Where four cords enter a robot hand's wrist from the side, they turn by about 40 degrees round a guide. Please design that guide; each hand has two, so 20 a year.

It sits on a fixed steel pin of 3 mm, between two flat faces 12.4 mm apart. The cords are braided polyethylene, 1 mm thick, and pass side by side within the middle 7 mm. They move at different speeds, back and forth, for hours, and must neither touch each other nor be cut. The hardest pulled one reaches 200 N when its motor stalls. Keep the guide within 7 mm diameter so that it passes the wrist frame. The air is dry and nobody will oil it.

Cords on a smooth guide would slide together, so each gets a half-round groove, 1.2 mm wide for the 1 mm cord. At 1.5 mm pitch the four take 5.7 mm, and 0.5 mm stays free between neighbours. The ribs between them are rounded with R0.15 on both edges, so no sharp corner remains.

A 200 N cord turning by 40 degrees presses with 2 x 200 x sin 20° = 137 N. Printed plastic would soon be scored by the cord, so the sleeve is turned from stainless 303, which cuts cleanly. Tumbling afterwards removes any burr.

The outside is 6 mm. Under the grooves that leaves a root of 4.8 mm and a wall of 0.85 mm over the 3.1 mm bore. The length of 12 mm gives 0.2 mm of play at each end. Both mouths of the bore are countersunk to lead the pin in.

CAD program (OpenSCAD, mm):

```openscad
/* Side guide sleeve. */

$fn = 96;

NARROW = 1.2;
RIB_R = 0.15;
GUIDE_CHAMFER = 0.3;
NARROW_PITCH = 1.5;
SIDE_SLEEVE = [3.1, 6, 12];
SIDE_GROOVES = [for (k = [0:3]) [NARROW_PITCH * (k - 1.5), NARROW]];
eps = 0.01;

// A round guide along z, with half-round grooves whose edges are rounded.
module grooved(d, low, high, grooves) {
    margin = 2 * RIB_R;
    rotate_extrude()
        intersection() {
            translate([0, low])
                square([d, high - low]);
            // the margin keeps the rounding off the ends and the axis
            offset(r = RIB_R) offset(delta = -RIB_R)
                difference() {
                    translate([-margin, low - margin])
                        square([d / 2 + margin, high - low + 2 * margin]);
                    for (groove = grooves)
                        translate([d / 2, groove[0]])
                            circle(d = groove[1]);
                }
        }
}

// The countersink at the upper end of a bore.
module countersink(r, depth) {
    translate([0, 0, -depth])
        cylinder(h = depth + eps, r1 = r, r2 = r + depth + eps);
}

inner = SIDE_SLEEVE[0];
d = SIDE_SLEEVE[1];
length = SIDE_SLEEVE[2];

difference() {
    grooved(d, -length / 2, length / 2, SIDE_GROOVES);
    cylinder(h = length + 2 * eps, d = inner, center = true);
    for (end = [0, 1])
        mirror([0, 0, end])
            translate([0, 0, length / 2])
                countersink(inner / 2, GUIDE_CHAMFER);
}
```
